Pan and tilt of a camera head each end in a small reducer whose output must carry a bracket and trip a datum switch. This part goes between reducer and bracket. Heights are from the reducer's output face.

- Reducer: a 12 bore, 3.5 deep, and six M3 threads, 8 deep, on a 25 circle.
- Bracket: a plate 9.53 thick with a reamed 12 hole and six M3 clearance holes on the same circle.
- The same six screws hold both.
- A fixed switch stands beside the output, 27 to 27.5 from the axis, and reaches 5.5 up. It must see a magnet 6 across and 2 thick once a turn. The bracket is wider than that and must pass over it.
- Torque: 7.8 N m in use, 24 N m at peak.
- 20 a year, indoors.

The switch sets the size. A disc 50 across brings the magnet's face within 2.5 of it, and a thickness of 9 carries the bracket 3.5 above its end. The magnet sits in a 6.1 hole, 2 deep, in the rim at mid-thickness, 4.5 up and so within the switch's reach.

On each face a short pilot of 11.97 stands out by 3. One centres the hub in the reducer and the other centres the bracket, so neither relies on screw clearance.

Six 3.4 holes on the 25 circle let M3 x 25 screws through bracket and hub, with 6.5 of thread left in the reducer. At 24 N m each screw's share is 24 / 0.0125 / 6 = 320 N, about 64 MPa of shear in an M3 if friction gives way.

It is turned from 6061 bar. The two axes use the same piece.

The part in FreeCAD (millimetres):

```python
"""Output hub."""

import math
import FreeCAD as App
import Part
from FreeCAD import Vector

UP = Vector(0, 0, 1)
BACK = Vector(0, 1, 0)
CLEARANCE = {2.5: 2.9, 3: 3.4, 4: 4.5, 5: 5.5, 6: 6.6, 8: 9}
LEAD_IN = 0.5  # chamfer on seats and spigots
WAVE_OUT_PCD = 25
OUTPUT_D, OUTPUT_T, OUTPUT_PILOT, OUTPUT_PILOT_L = 50, 9, 12, 3
MAGNET_D = 6
MAGNET_T = 2


def ring(diameter, count, start=0):
    angles = [math.radians(start + 360 * k / count) for k in range(count)]
    return [(diameter / 2 * math.cos(a), diameter / 2 * math.sin(a)) for a in angles]


OUTPUT_BOLTS = ring(WAVE_OUT_PCD, 6)

# One pilot runs through the disc and stands out on both sides
pilot = Part.makeCylinder((OUTPUT_PILOT - 0.03) / 2, OUTPUT_T + 2 * OUTPUT_PILOT_L, Vector(0, 0, -OUTPUT_PILOT_L), UP)
pilot = pilot.makeChamfer(LEAD_IN, [e for e in pilot.Edges if isinstance(e.Curve, Part.Circle)])
disc = Part.makeCylinder(OUTPUT_D / 2, OUTPUT_T)
hub = disc.fuse(pilot).removeSplitter()

# Bolt holes through the disc, and the magnet pocket in its rim
holes = [Part.makeCylinder(CLEARANCE[3] / 2, OUTPUT_T + 2, Vector(x, y, -1), UP) for x, y in OUTPUT_BOLTS]
magnet = Part.makeCylinder((MAGNET_D + 0.1) / 2, MAGNET_T + 1, Vector(0, OUTPUT_D / 2 - MAGNET_T, OUTPUT_T / 2), BACK)

result = hub.cut(holes + [magnet])
Part.show(result)
```
